In an air-insulated metering cubicle, a conductor is needed from each end of a current transformer to the plug-in terminal beside it.

Take the cubicle's centre line as datum. The transformer's bar has an M10 bolt at 120 mm, and its resin body ends at 85. The terminal has an M10 thread at 253 mm. On one side of the transformer, the terminal's bolt also clamps the lug of a voltage transformer's lead on the conductor's outer face. Both contact faces lie in one plane, on the same height. The side sheet's inner face is at 398 mm, and bare live metal must stay 130 mm away from it.

The current is 630 A continuous. A fault of 50 kA peak pushes the conductor square to the contact plane with 3.3 N per mm of length. The air may be damp. Number needed: 1,200 a year.

Since both faces share a plane, a straight flat bar will do, with no bend. I use copper ETP, 30 × 8 mm, sawn from rounded-edge bar and drilled with two 11 mm holes 133 mm apart.

The full section of 240 mm² carries 2.6 A/mm²; beside a hole, 152 mm² carry 4.1. The fault force bends the bar across its 8 mm. Taken as clamped at both bolts, 3.3 × 133² / 12 = 4.9 N m gives 24 MPa at the holes.

The bar runs 14 mm past each bolt, from 106 to 267 mm. That leaves 131 mm to the side sheet and 21 mm to the resin body. Corners are rounded to 6 mm, to ease the electric field. An epoxy coat covers all but the laps and, round the terminal's bolt, the outer face, where the lug lies.

CAD program (CadQuery, mm):

```python
"""CT link."""

import cadquery as cq


def both(size, about=0):
    return (about - size, about + size)


METER_W = 800
BAR_W = 30
BAR_T = 8
BAR_EDGE = 2
BAR_CORNER = 6
STUB_BOLT = -147
STUB_BOLTS = both(METER_W / 2 + STUB_BOLT)
CT_BOLT = 120


def bar(holes):
    """A flat bar along x with rounded corners; holes are (x, diameter)."""
    ends = min(holes)[0] - 14, max(holes)[0] + 14
    blank = cq.Workplane("XY", origin=(ends[0], 0, 0)).box(
        ends[1] - ends[0], BAR_W, BAR_T, centered=(False, True, False)
    )
    outline = blank.edges("|Z").fillet(BAR_CORNER)
    piece = blank.edges("|X").fillet(BAR_EDGE).intersect(outline)
    for x, d in holes:
        piece = piece.cut(cq.Workplane("XY").moveTo(x, 0).circle(d / 2).extrude(BAR_T))
    return piece


result = bar([(CT_BOLT, 11), (STUB_BOLTS[1], 11)])
```
